At the end of each arm of a large drone, one piece carries the motor on the tube and houses its speed controller. x runs outward from the rotor's axis, z up from the tube's axis.

- Arm: 40 mm carbon tube ending at x = 42, with a 25 mm cable hole on top at x = −82.
- A lower clamp half takes M4 screws from below at x = −44 and 34, y = ±24.
- Motor: flat base, 84 mm across, at z = 50. Its four M4 threads are at x = −10 and 16, y = ±23.5; the screws come from below.
- Controller: 95 x 37 x 14 mm, gives off heat, lies under a cover held by two M3 screws at x = −78, y = ±24.
- A lamp on the tube's end needs an M3 thread at z = 25.5.
- Load: 265 N upward and 9 N·m about the rotor's axis.
- Rain and spray. 1,800 a year.

The controller fits between tube and motor, so I make the mount a tray: 56 mm wide, 142 mm long, with 3 mm side walls and a 3 mm floor. Aluminium 6061-T6 also draws off the controller's heat. The outline and half bore come from an extrusion; tray and reliefs are milled.

Only two bands, each 16 mm long, touch the tube, at x = −44 and 34. They stand 78 mm apart on both sides of the rotor, so 9 N·m loads them with just 115 N each. Between and behind them the metal is cut away up to z = 22, which saves weight and leaves room for the motor screws' heads.

Bosses carry those screws up through the tray to the motor's base. A 25 mm hole in the floor meets the one in the tube. The outer end wall is 11 mm thick, enough for the lamp's blind thread.

Without a drain, rain and spray that get in past the cover and the motor's leads stand on the floor until they run down the cable hole into the tube. So the floor has two 5 mm holes at x = −60, y = ±21.5, between the controller and the side walls, which let the water out beside the tube. The rubber grommet in the cable hole stands 1.5 mm above the floor, so the water reaches the drains first.

CAD program (FreeCAD, mm):

```python
"""Motor mount."""

import math
import FreeCAD as App
import Part
from FreeCAD import Vector

TUBE_D = 40
CLEAR = {3: 3.4, 4: 4.5, 5: 5.5, 6: 6.6}
PITCH = {3: 0.5, 4: 0.7, 5: 0.8, 6: 1, 8: 1.25, 12: 1.75}
DRILL_POINT = 140
CLAMP_GAP = 1
MOUNT_W, MOUNT_FROM, MOUNT_TO, MOUNT_LOW, MOUNT_TOP, MOUNT_WALL = 56, -100, 42, 22, 50, 3
MOUNT_BANDS, BAND_L = (-44, 34), 16
MOUNT_POCKET_TO, MOUNT_BOSS_R, MOUNT_POCKET_R = 31, 4.5, 5.2    # the controller's bay
MOUNT_SCREWS = [(x, y) for x in MOUNT_BANDS for y in (-24, 24)]
BASE_SCREWS = [(x, y) for x in (-10, 16) for y in (-23.5, 23.5)]
COVER_SCREWS = [(-78, -24), (-78, 24)]
CABLE_X = -82
CABLE_D = 25
LENS_EAR = 25.5
DRAIN_D, MOUNT_DRAINS = 5, [(-60, -21.5), (-60, 21.5)]      # between the controller and the side walls


def tan(degrees):
    return math.tan(math.radians(degrees))


def pilot_depth(thread, depth):
    """How deep the tap drill's full diameter goes for a blind thread, from the hole's mouth."""
    return depth + 2 * PITCH[thread]


def tapped(thread, depth, mouth, direction):
    """A blind tapped hole with its drill's point, from its mouth along direction."""
    core, floor = (thread - PITCH[thread]) / 2, pilot_depth(thread, depth)
    hole = Part.makeCylinder(thread / 2, depth, mouth, direction)
    pilot = Part.makeCylinder(core, floor - depth, mouth + direction * depth, direction)
    point = Part.makeCone(core, 0, core / tan(DRILL_POINT / 2), mouth + direction * floor, direction)
    return hole.multiFuse([pilot, point])


def mount_body():
    length = MOUNT_TO - MOUNT_FROM
    body = Part.makeBox(length, MOUNT_W, MOUNT_TOP - CLAMP_GAP / 2, Vector(MOUNT_FROM, -MOUNT_W / 2, CLAMP_GAP / 2))
    for z, radius in ((CLAMP_GAP / 2, 0.5), (MOUNT_TOP, 1)):
        corners = [e for e in body.Edges
                   if abs(e.BoundBox.XLength - length) < 0.01
                   and abs(e.CenterOfMass.z - z) < 0.01
                   and abs(abs(e.CenterOfMass.y) - MOUNT_W / 2) < 0.01]
        body = body.makeFillet(radius, corners)
    return body.cut(Part.makeCylinder(TUBE_D / 2, length, Vector(MOUNT_FROM, 0, 0), Vector(1, 0, 0)))


def mount_pocket():
    """The controller's bay, with a boss at each screw."""
    half, start, end = MOUNT_W / 2 - MOUNT_WALL, MOUNT_FROM + MOUNT_WALL, MOUNT_POCKET_TO
    boss, r = MOUNT_BOSS_R, MOUNT_POCKET_R
    inner = half - r                        # the fillets' centres
    bulge = r * (1 - math.sqrt(0.5))
    sides = []
    for side in (-1, 1):
        def at(x, y):
            return Vector(x, side * y, MOUNT_LOW + MOUNT_WALL)

        last = at(start + r, half)
        curves = [Part.Arc(at(start, inner), at(start + bulge, half - bulge), last)]
        for x, y in sorted((x, abs(y)) for x, y in BASE_SCREWS + COVER_SCREWS if y * side > 0):
            # a fillet touches the wall at reach and the boss at touch
            reach = math.sqrt((boss + r) ** 2 - (y - inner) ** 2)
            angle = math.atan2(y - inner, reach)
            touch_x, touch_y = boss * math.cos(angle), y - boss * math.sin(angle)
            middle = (angle + math.pi / 2) / 2
            middle_x, middle_y = reach - r * math.cos(middle), inner + r * math.sin(middle)
            curves += [
                Part.LineSegment(last, at(x - reach, half)),
                Part.Arc(at(x - reach, half), at(x - middle_x, middle_y), at(x - touch_x, touch_y)),
                Part.Arc(at(x - touch_x, touch_y), at(x, y - boss), at(x + touch_x, touch_y)),
                Part.Arc(at(x + touch_x, touch_y), at(x + middle_x, middle_y), at(x + reach, half)),
            ]
            last = at(x + reach, half)
        curves.append(Part.LineSegment(last, at(end - r, half)))
        curves.append(Part.Arc(at(end - r, half), at(end - bulge, half - bulge), at(end, inner)))
        sides.append(curves)
    right, left = sides
    end_wall = Part.LineSegment(at(end, -inner), at(end, inner))
    start_wall = Part.LineSegment(at(start, -inner), at(start, inner))
    curves = right + [end_wall] + left[::-1] + [start_wall]
    return Part.Face(Part.Wire([c.toShape() for c in curves]))


MOUNT_RELIEFS = [(MOUNT_FROM, MOUNT_BANDS[0] - BAND_L / 2), (MOUNT_BANDS[0] + BAND_L / 2, MOUNT_BANDS[1] - BAND_L / 2)]
MOUNT_THREAD_L, COVER_THREAD_L, LENS_THREAD_L = 12, 8, 7

mount = mount_body()
for start, end in MOUNT_RELIEFS:
    mount = mount.cut(Part.makeBox(end - start, MOUNT_W, MOUNT_LOW, Vector(start, -MOUNT_W / 2, 0)))
mount = mount.cut(mount_pocket().extrude(Vector(0, 0, MOUNT_TOP)))
for x, y in BASE_SCREWS:
    mount = mount.cut(Part.makeCylinder(CLEAR[4] / 2, MOUNT_TOP, Vector(x, y, 0)))
mount = mount.cut(Part.makeCylinder(CABLE_D / 2, MOUNT_TOP, Vector(CABLE_X, 0, 0)))
for x, y in MOUNT_DRAINS:
    mount = mount.cut(Part.makeCylinder(DRAIN_D / 2, MOUNT_TOP, Vector(x, y, 0)))
for x, y in MOUNT_SCREWS:
    mount = mount.cut(tapped(4, MOUNT_THREAD_L, Vector(x, y, CLAMP_GAP / 2), Vector(0, 0, 1)))
for x, y in COVER_SCREWS:
    mount = mount.cut(tapped(3, COVER_THREAD_L, Vector(x, y, MOUNT_TOP), Vector(0, 0, -1)))
mount = mount.cut(tapped(3, LENS_THREAD_L, Vector(MOUNT_TO, 0, LENS_EAR), Vector(-1, 0, 0)))

result = mount.removeSplitter()
Part.show(result)
```
